A cordless drill turns this shaft, which drives the gearbox of a cartridge gun through a slip clutch. Distances run back from the gearbox's front face. A 6 mm bush ends at 6 mm, and an 8 mm bush runs from 22 to 30 mm; their flanges face each other and locate the shaft. Between them a pinion, 7 mm wide with a 10 mm bore, starts at 9.5 mm and must turn and slide freely. A 3 mm cross pin, centred at 8.63 mm, lies in a notch of its front face. Behind it, four disc springs with 10.2 mm bores fill 3.6 mm and press it forward with 190 N; they need a backstop. The clutch slips at about 2.5 Nm in either direction. Behind 36.5 mm the drill takes hold, with a three-jaw chuck that wants 20 mm or with a quarter-inch quick-change holder to ISO 1173 form E. We make 20,000 a year.

The shaft steps from a 6.35 mm hexagon to a 13 mm collar, so I head the blank in 23MnB4 instead of turning it all from thick bar. It is then turned, cross-drilled, hardened, ground and zinc plated.

The journals are 5.92 and 7.92 mm, with 0.08 mm of play in their bushes, and the shaft floats 0.3 mm towards each flange. The pinion rides on a 9.9 mm seat, 0.1 mm under its bore. The collar, 1.6 mm thick, starts at 20.1 mm and backs the inner edge of the last spring.

The hexagon gives the chuck's jaws flats to hold. Its ball groove narrows it to 4.7 mm, the weakest section: 2.5 Nm gives 123 MPa of shear there. The clutch sits behind this section in the drive, so a stronger drill adds nothing.

The hexagon is 25 mm long, with the groove centred 9.5 mm from its rear end. A length of 23 mm would satisfy the chuck, but would be 2 mm short of form E, so some quick-change holders might not latch.

CAD program (CadQuery, mm):

```python
"""Input shaft."""

from math import sqrt
import cadquery as cq

SPOUT_Z = 36.5
GEAR_Z = 9.5
PINION_W = 7
END_PLAY = 0.3
FRONT_BUSH = (6, 10, 6, 14, 2)
REAR_BUSH = (8, 12, 8, 16, 2)
DOG_D = 3
NOTCH_DEPTH = 1.25
DOG_Z = GEAR_Z + NOTCH_DEPTH - DOG_D / sqrt(2)
CLUTCH_DISC, CLUTCH_DISCS = (10.2, 20, 0.5, 0.9), 4  # bore, outside, thickness, height as pressed from 1.15
CLUTCH_Z = GEAR_Z + PINION_W
COLLAR_D, COLLAR_Z = 13, CLUTCH_Z + CLUTCH_DISCS * CLUTCH_DISC[3]
SHANK_AF, SHANK_L, SHANK_CHAMFER = 6.35, 25, 1
GROOVE_D, GROOVE_R, GROOVE_AT = 4.7, 2.5, 9.5
SHAFT_FRONT, SHAFT_FIT, SEAT_D = 0.5, 0.08, 9.9
SEAT_FRONT, COLLAR_END = FRONT_BUSH[2] + END_PLAY, COLLAR_Z + 1.6
SHAFT_END = SPOUT_Z + SHANK_L

hexagon = (
    cq.Workplane("XY", origin=(0, 0, SPOUT_Z))
    .polygon(6, 2 * SHANK_AF / sqrt(3))
    .extrude(SHANK_L)
)
groove = (
    cq.Workplane("XZ")
    .moveTo(GROOVE_D / 2 + GROOVE_R, SHAFT_END - GROOVE_AT)
    .circle(GROOVE_R)
    .revolve(360, (0, 0), (0, 1))
)
shank = (
    cq.Workplane("XY", origin=(0, 0, SPOUT_Z))
    .circle(SHANK_AF / sqrt(3) + 0.05)
    .extrude(SHANK_L)
    .faces(">Z")
    .edges()
    .chamfer(SHANK_CHAMFER + 0.05)
    .intersect(hexagon)
    .cut(groove)
)

# Journals, the clutch's seat, its collar and the hole for its cross pin
shaft = (
    cq.Workplane("XY", origin=(0, 0, SHAFT_FRONT))
    .circle((FRONT_BUSH[0] - SHAFT_FIT) / 2)
    .extrude(SEAT_FRONT - SHAFT_FRONT)
    .faces("<Z")
    .edges()
    .chamfer(0.4)
    .faces(">Z")
    .workplane()
    .circle(SEAT_D / 2)
    .extrude(COLLAR_Z - SEAT_FRONT)
    .faces(">Z")
    .workplane()
    .circle(COLLAR_D / 2)
    .extrude(COLLAR_END - COLLAR_Z)
    .faces(">Z")
    .workplane()
    .circle((REAR_BUSH[0] - SHAFT_FIT) / 2)
    .extrude(SPOUT_Z - COLLAR_END)
    .union(shank)
)
pin_hole = (
    cq.Workplane("XZ", origin=(0, 0, DOG_Z))
    .circle(DOG_D / 2)
    .extrude(SEAT_D, both=True)
)

result = shaft.cut(pin_hole)
```
